Tyre for a two-wheeled balancing robot that drives on desks and smooth floors. Datum: the tyre's middle plane, on the axis, z outboard.

- Hub: a plain cylinder 32.4 mm across, from z -9.8 to z 11, glued in. The tyre must find its own position along it.
- A 28 mm motor can turns inside the hub's open inboard end.
- A bridge of the leg passes over the tread at radius 20. A link passes the outboard side at z 14, a motor plate the inboard side at z -18.5, with ribs that reach z -13.2 at radius 19.
- Each wheel carries 3 N and must pass 0.045 N m to the floor without slipping; landings reach 15 N.
- The robot leans sideways in turns and must not climb onto a sharp edge.
- 200 a year, with no more than one simple tool.

Grip comes first. At 38 mm diameter, 0.045 N m is 2.4 N at the floor under a 3 N load: a friction coefficient of 0.8. Hard plastic won't give that on a smooth floor; soft natural rubber can. It is pressed in a two-part mould with a core.

The diameter leaves 1 mm under the bridge, and 2.8 mm of rubber over the hub to soften landings. The tyre is 22 mm wide with a flat crown of 14.4 mm, and shoulders of 6 mm radius let it roll over when the robot leans.

A lip on the inboard side, 1.2 mm thick with a 30 mm bore, stops against the hub's rim and clears the motor can by 1 mm all round.

The mould parts square to the axis at the middle rib. The gaps and dimples of the 18 shoulder blocks on each side run out along the axis, so they draw straight. The four tread grooves are only 0.6 mm deep, and the rubber springs out of them.

The part in FreeCAD (millimetres):

```python
"""Tyre. Origin in the middle. The lip on the inboard side stops against the hub's rim."""

import math

import FreeCAD as App
import Part
from FreeCAD import Vector

TYRE_D = 38
TYRE_W = 22
TYRE_SIDE_D, TYRE_CROWN_W, TYRE_SHOULDER_R = 34.4, 14.4, 6
TYRE_LIP_D, TYRE_LIP_T = 30, 1.2
GROOVES, GROOVE_PITCH, GROOVE_W, GROOVE_DEPTH = 4, 4.2, 0.9, 0.6
BLOCKS, BLOCK_GAP, BLOCK_GAP_DEPTH, DIMPLE_W, DIMPLE_DEPTH = 18, 1, 1.2, 2, 1.5
HUB_D = 32.4

ORIGIN, X, Z = Vector(0, 0, 0), Vector(1, 0, 0), Vector(0, 0, 1)


def row(count, pitch):
    return [(k - (count - 1) / 2) * pitch for k in range(count)]


def slot(length, width):
    """Face of a round-ended slot along X, centred on the origin."""
    r = width / 2
    c = length / 2 - r
    return Part.Face(Part.Wire([
        Part.LineSegment(Vector(-c, -r, 0), Vector(c, -r, 0)).toShape(),
        Part.Arc(Vector(c, -r, 0), Vector(c + r, 0, 0), Vector(c, r, 0)).toShape(),
        Part.LineSegment(Vector(c, r, 0), Vector(-c, r, 0)).toShape(),
        Part.Arc(Vector(-c, r, 0), Vector(-c - r, 0, 0), Vector(-c, -r, 0)).toShape(),
    ]))


half, crown = TYRE_W / 2, TYRE_CROWN_W / 2

# middle point of the shoulder arc
dx, dz = (TYRE_D - TYRE_SIDE_D) / 2, half - crown
chord = math.hypot(dx, dz)
sagitta = TYRE_SHOULDER_R - math.sqrt(TYRE_SHOULDER_R**2 - (chord / 2) ** 2)
mid_x = (TYRE_D + TYRE_SIDE_D) / 4 + sagitta * dz / chord
mid_z = (half + crown) / 2 + sagitta * dx / chord

inside = Part.makePolygon([
    Vector(TYRE_SIDE_D / 2, 0, half),
    Vector(HUB_D / 2, 0, half),
    Vector(HUB_D / 2, 0, TYRE_LIP_T - half),
    Vector(TYRE_LIP_D / 2, 0, TYRE_LIP_T - half),
    Vector(TYRE_LIP_D / 2, 0, -half),
    Vector(TYRE_SIDE_D / 2, 0, -half),
])
outside = [
    Part.Arc(Vector(TYRE_SIDE_D / 2, 0, -half), Vector(mid_x, 0, -mid_z), Vector(TYRE_D / 2, 0, -crown)).toShape(),
    Part.LineSegment(Vector(TYRE_D / 2, 0, -crown), Vector(TYRE_D / 2, 0, crown)).toShape(),
    Part.Arc(Vector(TYRE_D / 2, 0, crown), Vector(mid_x, 0, mid_z), Vector(TYRE_SIDE_D / 2, 0, half)).toShape(),
]
tyre = Part.Face(Part.Wire(inside.Edges + outside)).revolve(ORIGIN, Z, 360)

groove = slot(2 * GROOVE_DEPTH, GROOVE_W).rotated(ORIGIN, X, 90)
tyre = tyre.cut([
    groove.translated(Vector(TYRE_D / 2, 0, z)).revolve(ORIGIN, Z, 360)
    for z in row(GROOVES, GROOVE_PITCH)
])

cuts = []
for way in (-1, 1):
    low = min(way * (crown + 0.3), way * (crown + 0.3 + half))
    gap = Part.makeBox(2 * BLOCK_GAP_DEPTH, BLOCK_GAP, half,
                       Vector(TYRE_D / 2 - BLOCK_GAP_DEPTH, -BLOCK_GAP / 2, low))
    dimple = slot(2 * DIMPLE_DEPTH, DIMPLE_W).translated(Vector(TYRE_D / 2, 0, way * (crown + 1.6)))
    dimple = dimple.extrude(Vector(0, 0, way * half))
    for k in range(BLOCKS):
        angle = k * 360 / BLOCKS
        cuts.append(gap.rotated(ORIGIN, Z, angle))  # gaps between the shoulder blocks
        cuts.append(dimple.rotated(ORIGIN, Z, angle + 180 / BLOCKS))  # a dimple in each block

result = tyre.cut(cuts)
Part.show(result)
```
